Each eye of a toy snail sits on a block at the top of a stalk. Datum: middle of the block's underside, where the stalk ends; x across, y back, z along the stalk; mm.
- Stalk: collar 6.2 square, with a tenon 5.2 long that slides in along x at y 0. The stalk leans 15° sideways.
- Eye: 32 across, on a tenon 4.6 long that slides along x into the front face, y −7.5, at z 15. It sits 1.5 off the middle, toward the other eye.
- Groove for both: channel 4 across, axis 2.2 under the face, mouth 3. Tenons are 4.09 across and hold by friction alone.
- One more building groove at the back is welcome.
- Light and rounded, as it sits high on a figure that may tip.
- Number: two a figure, 40,000 a year.

With the eye's groove at z 15, the front face has to go on above it, so the block is 22.5 mm high in front and 15 mm wide and deep. Behind, height does nothing: the back rises only 7.5 mm and then curves over to the top in a 15 mm radius, which saves weight and leaves no corner at the upper rear.

All the grooves run along x: one in the underside for the stalk, one in front for the eye and a spare one at the back, at z 4.6. The block is thus one side profile, drawn along x in a simple two-part mould. The eye can be slid to its place 1.5 mm off the middle.

Polyamide lets the groove lips spring round the oversize tenons. Pockets from both sides lighten the block and leave a web 1.6 mm thick in the middle, with walls between them to back the grooves.

The block is rounded to 0.4 mm along all its outer edges, as the figure may tip: with the two front edges alone, the lower rear edge and the outlines of both ends would be sharp. Only the mouths of the grooves and pockets have no radius. The mould parts between the ends, not at one of them, where it would leave that outline sharp.

CAD program (CadQuery, mm):

```python
"""Eye carrier."""

import cadquery as cq

GRID = 15
GROOVE_D, GROOVE_MOUTH, GROOVE_IN = 4, 3, 2.2  # round channel, its mouth, its axis under the face
EDGE_R = 0.4
CARRIER_H = 1.5 * GRID
EYE_Z = GRID


def groove(d=GROOVE_D, mouth=GROOVE_MOUTH, depth=GROOVE_IN):
    """Section of a groove in a face at y = 0 that looks along +y."""
    return (
        cq.Sketch()
        .push([(0, -depth)])
        .circle(d / 2)
        .reset()
        .push([(0, -depth / 2)])
        .rect(mouth, depth)
        .reset()
        .clean()
    )


half = GRID / 2
carrier = (
    cq.Workplane("YZ")
    .moveTo(-half, CARRIER_H)
    .lineTo(-half, 0)
    .lineTo(half, 0)
    .lineTo(half, half)
    .tangentArcPoint((-half, CARRIER_H), relative=False)
    .close()
    .extrude(half, both=True)
    .edges()
    .filter(lambda e: abs(e.Center().z - half) > EDGE_R)
    .fillet(EDGE_R)  # all but the smooth seam of back and curve
)

for y, z, angle in ((0, 0, 180), (-half, EYE_Z, 90), (half, 4.6, -90)):
    section = groove().moved(cq.Location((y, z, 0), (0, 0, 1), angle))
    carrier = carrier.cut(cq.Workplane("YZ").placeSketch(section).extrude(GRID, both=True))

pockets = (
    cq.Sketch()
    .push([(0.3, 7.4)])
    .rect(3, 3.4)
    .reset()
    .push([(0.9, 13.6)])
    .rect(5.6, 3.4)
    .reset()
    .push([(-4, 10)])
    .rect(3.6, 2.6)
    .reset()
    .vertices()
    .fillet(0.4)
    .reset()
    .push([(-4.3, 5.2)])
    .circle(1.8)
    .reset()
    .push([(-2.4, 18.5), (4.5, 9.5)])
    .circle(1.3)
    .reset()
)
for s in (1, -1):
    carrier = carrier.cut(
        cq.Workplane("YZ", origin=(s * 0.8, 0, 0)).placeSketch(pockets).extrude(s * half)
    )

result = carrier
```
